A 7 mm lead brings the cores of two motors and a camera to a robot's wrist. It needs a small weatherproof box where they divide: the motors' cores enter the link, and the camera's go on in a 4 mm lead.

The box stands on the link's flat lid. Datum: the lid's surface, x toward the hand, z across. Two M3 × 40 screws at x 8, z −8 and 13 go through box and lid (3 mm) and need 8 mm of thread in the link below. The motors' cores pass into the link through a grommet at x 22.5, z 4, whose flange is 15 mm across. Both leads pass through the wall on the hand's side, 20 mm above the lid, at z 0 (the 4 mm lead) and z 22 (the 7 mm one). Their grommets need holes of 6 and 10 mm in a 3 mm wall, and each lead has an 11 mm plug just outside.

It carries no load but a tug on a lead. Twenty a year.

The box has one open side, and the lid below closes it, so it needs no cover of its own. It is bedded on the lid in sealant, since bare metal on metal would let water in. I mill it from a block of 6061-T6, 34 × 52 mm and 32 mm high. At twenty a year that needs no tool.

The cavity is 17 × 46 mm, set to one side. It covers the 15 mm flange of the grommet in the lid with at least 1 mm to spare each way, and it lies behind both lead holes. The roof and the three thin walls are 3 mm, which is what the grommets grip. Rubber does not hold a lead against a tug, so a cable tie goes round each lead just inside its grommet.

The fourth side is left 14 mm thick. Both screws run through it in solid metal, outside the cavity, and the sealant under the box keeps water that creeps down them from the cores. Their heads are sunk 3.2 mm, which gives the 40 mm screws 8.2 mm of thread in the link.

The holes lie 22 mm apart, so the 11 mm plugs pass each other freely.

CAD program (CadQuery, mm):

```python
"""Junction box. x and z are the brief's; the lid's surface lies at y -30.04, and the box stands out from it toward -y."""

import cadquery as cq

WRIST_LEAD_D = 7
BODY_R = 27
BODY_LID_T = 3.04
CLEAR = {3: 3.4, 4: 4.5, 5: 5.5, 6: 6.6, 8: 9}
CAP_HEAD = {3: 5.5, 4: 7, 5: 8.5, 6: 10}


def slab(x, y, z, r):
    """A box between limits, its edges along y rounded."""
    return (
        cq.Workplane("XY", origin=(x[0], y[0], z[0]))
        .box(x[1] - x[0], y[1] - y[0], z[1] - z[0], centered=False)
        .edges("|Y")
        .fillet(r)
    )


LID_Y_OUT = -BODY_R - BODY_LID_T
JUNCTION_Y = -62
JUNCTION_LEADS = ((-50, 0), (-50, 22))
JUNCTION_GROMMETS = ("Small grommet", "Medium grommet")
GROMMETS = {"Grommet": (12, 8), "Medium grommet": (10, WRIST_LEAD_D), "Small grommet": (6, 4)}  # hole, bore: each grips a lead of its own size
JUNCTION_SCREWS = [(8, -8), (8, 13)]

box = slab((0, 34), (JUNCTION_Y, LID_Y_OUT), (-14, 38), 2)
box = box.cut(slab((14, 31), (JUNCTION_Y + 3, LID_Y_OUT), (-11, 35), 4.2))
for piece, at in zip(JUNCTION_GROMMETS, JUNCTION_LEADS):
    box = box.cut(cq.Workplane("YZ", origin=(30, 0, 0)).moveTo(*at).circle(GROMMETS[piece][0] / 2).extrude(4))
box = (
    box.copyWorkplane(cq.Workplane("XZ", origin=(0, JUNCTION_Y, 0)))
    .pushPoints(JUNCTION_SCREWS)
    .cboreHole(CLEAR[3], CAP_HEAD[3] + 0.5, 3.2)
)

result = box
```
